This folding arm carries one motor and propeller of a small quadcopter. Datum, in mm: hinge axis at ground level, x outward, z up.

- It turns between plates at z 17.0 and 25.4, on a 3.8 post from above and a 7.2 spigot from below up to z 19.
- It folds 118° toward -y. Walls 4.8 from the axis stop it at both ends.
- A spring nose at 121° from x, z 20 to 25, rests 4.4 from the axis when free and can lift to 5.4. It must click before each stop.
- Propeller shaft at x 34.2, in bought bushes: 4 x 2.5 with a 5 flange, and 3.5 x 2. Its 20 mm gear lies at z 16.9 to 18.5.
- Motor 8 x 16 at x 22.65, underside z 20.5. Two 0.6 leads run from its top to the hinge.
- A cover closes the underside at z 11.5.
- Guard window at the tip, 6.5 x 2.8.
- Folded, the body's side is 13.1 from the shaft's axis.
- Knock: 21 N upward at x 46.
- 400,000 a year.

One ABS moulding holds hinge, motor and bushes, so the gear centres depend on one mould and not on assembly. It is open underneath, where motor, gears and bushes go in.

The neck is an inverted channel, 9.6 mm wide and 8.2 mm high with 1.1 mm sides, and the leads lie inside it. At the plates' edge, near x 5, the knock gives 21 x 41 = 861 N·mm on about 33 mm³, or 26 MPa. There the roof is 2 mm thick, because it is the pivot's upper bearing. Two beads 0.6 mm high on the round root, 10.5° before each stop, give the click.

The motor stands in a slotted tower under a 1.2 mm cap. Four ribs grip the can with 0.08 mm of interference, and the long slot takes the leads. The bushes sit in a second tower, tied to the first by a web. The drum round the gear has a 12.4 mm radius, with vents in its top and two small beads inside for the cover's clips.

The model, in CadQuery:

```python
"""Arm A."""

import math
import cadquery as cq

WALL = 0.9
DRAFT = 1.0
FINE_DRAFT = 0.8
SMALL_PILOT = 1.1
SMALL_BOSS = 3.0
ARM_LENGTH = 34.2
FOLD = 118
SPIGOT_D = 7.2
PIVOT_D = 3.6
NOSE_ANGLE = 121
BEAD_LEAD = 10.5
BEAD_HEIGHT = 0.6
BEAD_ANGLES = (NOSE_ANGLE + BEAD_LEAD, NOSE_ANGLE + FOLD - BEAD_LEAD)
NECK_W, NECK_LOW, NECK_HIGH = 9.6, 17.1, 25.3
NECK_WALL, ROOT_ROOF, ROOT_X = 1.1, 2, 9  # the roof is thicker at the root, where it is the pivot's upper eye
NOTCH_X, NOTCH_LENGTH, NOTCH_DEPTH, NOTCH_HEIGHT = 4.8, 3, 1.4, 1.7
POD_R, POD_BACK, POD_BACK_HALF = 12.4, 18, 7.2
POD_LOW = 11.5
POD_RIM = 30.3
POD_TOP = 32.2
BRIDGE_W, BRIDGE_TOP = 6.4, 33
VENT_PITCH, VENTS, GUARD_SOCKET, GUARD_Z = 36, 7, (6.5, 2.8), 23.5
TOWER_D, TOWER_LOW, TOWER_TOP, TOWER_CAP, TOWER_SLOT = 10.5, 24.2, 37.7, 1.2, 2.2
NOSE_D, NOSE_BORE, NOSE_TOP = 4.6, 2.5, 35.2
POD_X = ARM_LENGTH - POD_BACK
COVER_SCREW_X, COVER_TOP = POD_X - 2.2, NECK_LOW + 1
CLIP_ANGLE, CLIP_W, CLIP_Z, CLIP_BEAD = 60, 4, 13.8, 0.25  # the gear cover's clips and the pod's beads, low enough to strip from their moulds
MODULE = 0.3
PINION_TEETH = 12
GEAR_TEETH = 65
MOTOR_X = ARM_LENGTH - MODULE * (PINION_TEETH + GEAR_TEETH) / 2
MOTOR_D = 8
GEAR_Z = 16.9
TOP_BUSH_D, TOP_BUSH_Z, TOP_BUSH_LENGTH = 3.5, 29.5, 2
THRUST_BUSH_D = 4
THRUST_Z = 20.5
THRUST_BUSH_LENGTH = 2.5
FLANGE = 0.5
PRESS, BUSH_PRESS = 0.08, 0.05  # interference of the motor on its ribs, and of the bushes in their seats


def polar(radius, angle):
    return cq.Vector(radius * math.cos(math.radians(angle)), radius * math.sin(math.radians(angle)), 0)


def lean(height, draft=DRAFT):
    return abs(height) * math.tan(math.radians(draft))


def both_sides(half):
    """A whole plan from its right half."""
    return half + [(-x, y, r) for x, y, r in half[::-1] if x]


def oblong(x0, x1, y0, y1, radius=0):
    return [(x0, y0, radius), (x1, y0, radius), (x1, y1, radius), (x0, y1, radius)]


def plan(corners, z=0, inset=0):
    """An outline at height z from corners (x, y, radius), drawn in by inset."""
    points = [cq.Vector(x, y, z) for x, y, _ in corners]
    sense = math.copysign(1, sum(a.cross(b).z for a, b in zip(points, points[1:] + points[:1])))
    ends, edges = [], []
    for k, point in enumerate(points):
        a, b = (point - points[k - 1]).normalized(), (points[(k + 1) % len(points)] - point).normalized()
        turn, inward = math.atan2(a.cross(b).z, a.dot(b)) * sense, cq.Vector(0, 0, sense).cross(a + b).normalized()
        point = point + inward * (inset / math.cos(turn / 2))
        radius = corners[k][2] and max(corners[k][2] - math.copysign(1, turn) * inset, 0.2)
        run, rise = radius * abs(math.tan(turn / 2)), math.copysign(radius * (1 / math.cos(turn / 2) - 1), turn)
        ends.append((point - a * run, point + inward * rise, point + b * run))
    for (start, middle, end), following in zip(ends, ends[1:] + ends[:1]):
        if (end - start).Length > 1e-6:
            edges.append(cq.Edge.makeThreePointArc(start, middle, end))
        edges.append(cq.Edge.makeLine(end, following[0]))
    return cq.Wire.assembleEdges(edges)


def drafted(corners, z0, z1, inset=0, draft=DRAFT):
    """A plan carried from z0 to z1, narrowing by its draft on the way."""
    start = plan(corners, z0, inset)
    if draft:
        solid = cq.Solid.makeLoft([start, plan(corners, z1, inset + lean(z1 - z0, draft))], True)
    else:
        solid = cq.Solid.extrudeLinear(start, [], cq.Vector(0, 0, z1 - z0))
    return cq.Workplane(obj=solid)


def slab(corners, z0, z1, inset=0):
    return drafted(corners, z0, z1, inset, 0)


def turned(profile):
    """A body of revolution about z from (diameter, z) points."""
    return cq.Workplane("XZ").polyline([(d / 2, z) for d, z in profile]).close().revolve(360, (0, 0, 0), (0, 1, 0))


def pin(d, z0, z1, draft=0):
    """A boss or bore of diameter d at its tip z0, widening by its draft to its root z1."""
    return turned([(0, z0), (d, z0), (d + 2 * lean(z1 - z0, draft), z1), (0, z1)])


def pilot(d, mouth, bottom, draft=0):
    """A hole with a lead-in at its mouth; with draft, d is its diameter half way down."""
    way, taper = math.copysign(0.3, bottom - mouth), lean(bottom - mouth, draft)
    return turned([(0, mouth), (d + taper + 0.4, mouth), (d + taper, mouth + way), (d - taper, bottom), (0, bottom)])


def turn_z(solid, angle):
    return solid.rotate((0, 0, 0), (0, 0, 1), angle)


def along_y(solid):
    """Lays a solid that was drawn along z with its z to +y; its y then points down."""
    return solid.rotate((0, 0, 0), (1, 0, 0), -90)


def along_x(solid):
    """Lays a solid that was drawn along z with its z to +x, its x to +y and its y up."""
    return solid.rotate((0, 0, 0), (1, 1, 1), 120)


def from_front(corners, y0, y1, inset=0, draft=DRAFT):
    """A front view (x, z, radius) carried from y0 to y1."""
    return along_y(drafted([(x, -z, r) for x, z, r in corners], y0, y1, inset, draft))


def pod_plan(radius, back, half, z):
    """A drum round the rotor that tapers to a flat back."""
    angle = math.degrees(math.atan2(half, -back) - math.acos(radius / math.hypot(back, half)))
    touch = polar(radius, angle)
    points = [cq.Vector(ARM_LENGTH + x, y, z) for x, y in ((-back, -half), (touch.x, -touch.y), (radius, 0), (touch.x, touch.y), (-back, half))]
    return cq.Wire.assembleEdges([
        cq.Edge.makeLine(points[0], points[1]),
        cq.Edge.makeThreePointArc(points[1], points[2], points[3]),
        cq.Edge.makeLine(points[3], points[4]),
        cq.Edge.makeLine(points[4], points[0]),
    ])


def pod_level(z, inset):
    return pod_plan(POD_R - inset, POD_BACK - inset, POD_BACK_HALF - 0.75 * inset, z)


def pod(depth):
    top = pod_plan(3.8, ARM_LENGTH - MOTOR_X, 2.8, POD_TOP - 1.05 * depth)
    levels = [pod_level(POD_LOW, depth), pod_level(POD_RIM - 0.8 * depth, depth + lean(POD_RIM - POD_LOW, FINE_DRAFT)), top]
    return cq.Workplane(obj=cq.Solid.makeLoft(levels, True))


def neck():
    half = NECK_W / 2
    return drafted([(-half, -half, half - 0.01), (POD_X + 2, -half, 0), (POD_X + 2, half, 0), (-half, half, half - 0.01)], NECK_LOW, NECK_HIGH)


def flare():
    """The neck's widening into the pod."""
    half, sections = NECK_W / 2, []
    for x, w, top in ((POD_X - 1.6, half - 0.2, NECK_HIGH - 0.2), (POD_X + 0.4, half + 1.4, NECK_HIGH + 1.7)):
        corners = [(-w, POD_LOW), (w, POD_LOW), (w - 0.4, top), (0.4 - w, top)]
        sections.append(cq.Wire.makePolygon([cq.Vector(x, y, z) for y, z in corners], close=True))
    return cq.Workplane(obj=cq.Solid.makeLoft(sections))


def under_arm():
    """All that lies under the arm's lower edge."""
    return from_front([(-30, 0, 0), (70, 0, 0), (70, POD_LOW, 0), (POD_X, POD_LOW, 0), (POD_X - 1.6, NECK_LOW, 0), (-30, NECK_LOW, 0)], -40, 40, draft=0)


def motor_seat():
    """The tower's bore, with four crush ribs that grip the can"""
    grip = (MOTOR_D - PRESS) / 2
    rib = from_front([(grip + 0.3, TOWER_LOW + 2, 0), (grip, TOWER_LOW + 5, 0), (grip, TOWER_TOP, 0), (6, TOWER_TOP, 0), (6, TOWER_LOW + 2, 0)], -1, 1, draft=0)
    rib = rib.intersect(drafted(oblong(0, 7, -0.35, 0.35), TOWER_TOP, TOWER_LOW, 0, FINE_DRAFT))
    seat = pin(MOTOR_D + 0.1, TOWER_TOP - TOWER_CAP, TOWER_LOW, FINE_DRAFT)
    for angle in (45, 135, 225, 315):
        seat = seat.cut(turn_z(rib, angle))
    return seat.translate((MOTOR_X, 0, 0))


def tower_slots():
    """Four slots that air the motor; its leads lie in the long one, which faces the neck."""
    slots = []
    w, top = TOWER_SLOT / 2, TOWER_TOP + 1
    short, long = [(w - 0.15, BRIDGE_TOP + 0.2, 0.8), (w, top, 0)], [(w, TOWER_LOW - 1, 0), (w - 0.15, POD_RIM + 0.2, 0), (w, top, 0)]
    for angle, half in ((0, short), (90, short), (180, long), (270, short)):
        slots.append(turn_z(along_x(slab(both_sides(half), 2.7, TOWER_D / 2 + 0.05)), angle).translate((MOTOR_X, 0, 0)))
    return [*slots, drafted(oblong(MOTOR_X - TOWER_D / 2 - 0.06, MOTOR_X - MOTOR_D / 2, 0.3 - w, w - 0.3), POD_RIM + 0.2, TOWER_LOW - 1, 0, -DRAFT)]


def guard_socket(reach=1):
    """The window in the pod's tip that takes a propeller guard's plug."""
    w, h = GUARD_SOCKET
    return along_x(drafted(oblong(-w / 2, w / 2, GUARD_Z - h / 2, GUARD_Z + h / 2, 0.3), ARM_LENGTH + POD_R - 2, ARM_LENGTH + POD_R + reach, 0, -DRAFT))


def stop_notch():
    return from_front(oblong(NOTCH_X, NOTCH_X + NOTCH_LENGTH, NECK_HIGH - NOTCH_HEIGHT, NECK_HIGH + 1, 0.5), NECK_W / 2 - NOTCH_DEPTH, NECK_W, draft=0)


def lead_channel():
    """The hollow of the neck, under the root's thick roof and round a wall that backs the notch."""
    inner, roof = NECK_W / 2 - NECK_WALL - lean(NECK_HIGH - NECK_LOW), NECK_HIGH - ROOT_ROOF
    return (
        drafted(oblong(NECK_W / 2, POD_X + 2, -inner, inner), NECK_HIGH - WALL, POD_LOW - 1, 0, -DRAFT)
        .union(drafted(oblong(0, NECK_W / 2 + 1, -2.8, 2.8), NECK_LOW, roof))
        .cut(from_front([(0, roof, 0), (ROOT_X, roof, 0), (ROOT_X + 3, NECK_HIGH - WALL + 0.1, 0), (0, NECK_HIGH, 0)], -5, 5, draft=0))
        .cut(drafted(oblong(NOTCH_X - 0.8, ROOT_X, NECK_W / 2 - NOTCH_DEPTH - NECK_WALL, 5), NECK_HIGH - NOTCH_HEIGHT - NECK_WALL, NECK_HIGH, 0, -10))
    )


CLIP_R = POD_R - WALL - lean(CLIP_Z - POD_LOW, FINE_DRAFT)


def at_clips(profile, width):
    """A short length of a ring round the rotor, from (radius, z) points, on each side of the pod's tip."""
    length = turned([(2 * r, z) for r, z in profile]).intersect(drafted(oblong(-width / 2, width / 2, 0, POD_R), POD_LOW, GEAR_Z))
    return [turn_z(length, side * CLIP_ANGLE - 90).translate((ARM_LENGTH, 0, 0)) for side in (-1, 1)]


def make_arm_a():
    """The front right and rear left arm."""
    half = NECK_W / 2
    motor, shaft, screw = (MOTOR_X, 0, 0), (ARM_LENGTH, 0, 0), (COVER_SCREW_X, 0, 0)
    arm = neck().edges(">Z").chamfer(0.5)
    arm = arm.union(flare()).cut(under_arm()).union(pod(0))
    # for the detent
    crest = half + BEAD_HEIGHT
    bead = drafted([(half - 0.6, -1.25, 0), (crest, -0.42, 0.35), (crest, 0.42, 0.35), (half - 0.6, 1.25, 0)], NECK_LOW, NECK_HIGH - 0.5, draft=0.6)
    for angle in BEAD_ANGLES:
        arm = arm.union(turn_z(bead, angle))
    arm = arm.cut(pod(WALL))
    # Beads inside the pod's wall for the gear cover's clips
    tip, foot = CLIP_R - CLIP_BEAD, CLIP_R + CLIP_BEAD
    for clip_bead in at_clips([(foot, CLIP_Z - 1.3), (tip, CLIP_Z - 0.2), (tip, CLIP_Z), (foot, CLIP_Z + 2 * CLIP_BEAD)], CLIP_W + 1):
        arm = arm.union(clip_bead)
    # The hollow pivot and the channel for the leads
    arm = (
        arm.cut(turned([(0, NECK_LOW), (SPIGOT_D + 0.7, NECK_LOW), (SPIGOT_D + 0.25, NECK_LOW + 0.3), (SPIGOT_D + 0.05, NECK_HIGH - ROOT_ROOF), (0, NECK_HIGH - ROOT_ROOF)]))
        .cut(pilot(PIVOT_D + 0.4, NECK_HIGH, NECK_LOW))
        .cut(lead_channel())
        .cut(stop_notch())
        .cut(guard_socket())
        .union(pin(SMALL_BOSS, COVER_TOP, NECK_HIGH - 0.5, FINE_DRAFT).translate(screw))
        .cut(pilot(SMALL_PILOT, COVER_TOP, NECK_HIGH - 2, FINE_DRAFT).translate(screw))
    )
    # Vents in the pod's top
    vent = slab([(5, -0.6, 0.3), (POD_R - 1.6, -1.6, 0.3), (POD_R - 1.6, 1.6, 0.3), (5, 0.6, 0.3)], POD_RIM - 3, POD_TOP + 1)
    for k in range(VENTS):
        arm = arm.cut(turn_z(vent, (k - VENTS // 2) * VENT_PITCH).translate(shaft))
    for side in (-1, 1):
        arm = arm.cut(slab([(-4.6, 4 * side, 0.3), (-10.8, 7.4 * side, 0.3), (-6.2, 9 * side, 0.3)], POD_RIM - 3, POD_TOP + 1).translate(shaft))
    # Motor tower, and the bridge from it to the shaft's nose
    tower = turned([(0, TOWER_LOW), (TOWER_D - 0.2, TOWER_LOW), (TOWER_D, POD_RIM + 0.4), (TOWER_D - 0.4, TOWER_TOP - 0.6), (TOWER_D - 1.5, TOWER_TOP), (0, TOWER_TOP)])
    arm = (
        arm.union(drafted(oblong(MOTOR_X, ARM_LENGTH + BRIDGE_W / 2, -BRIDGE_W / 2, BRIDGE_W / 2, BRIDGE_W / 2 - 0.3), POD_TOP - 0.5, BRIDGE_TOP, 0, 12))
        .union(tower.translate(motor))
        .union(pin(1, TOWER_TOP + 0.15, TOWER_TOP).translate(motor))
        .union(drafted(oblong(POD_X + 0.6, MOTOR_X - 3, -2.4, 2.4), TOWER_LOW, POD_RIM - 0.3, 0, -FINE_DRAFT))
    )
    # Shaft tower with its two bush seats, tied to the motor tower by a web
    mouth, shoulder = THRUST_Z + FLANGE, THRUST_Z + THRUST_BUSH_LENGTH + 0.3
    arm = (
        arm.union(drafted(oblong(MOTOR_X + 4, ARM_LENGTH - 2, -0.5, 0.5), TOWER_LOW, POD_TOP - 0.5, 0, -FINE_DRAFT))
        .union(pin(THRUST_BUSH_D + 1.9, mouth, POD_TOP - 0.5, FINE_DRAFT).translate(shaft))
        .union(pin(NOSE_D, NOSE_TOP, POD_TOP - 0.5, FINE_DRAFT).translate(shaft))
        .cut(pilot(THRUST_BUSH_D - BUSH_PRESS, mouth, shoulder, 0.6).translate(shaft))
        .cut(pin(TOP_BUSH_D + 0.1, TOP_BUSH_Z, shoulder, DRAFT).translate(shaft))
        .cut(pin(TOP_BUSH_D - BUSH_PRESS, TOP_BUSH_Z, TOP_BUSH_Z + TOP_BUSH_LENGTH).translate(shaft))
        .cut(pin(NOSE_BORE, TOP_BUSH_Z + TOP_BUSH_LENGTH, NOSE_TOP, DRAFT).translate(shaft))
        .cut(motor_seat())
    )
    for slot in tower_slots():
        arm = arm.cut(slot)
    return arm


result = make_arm_a()
```
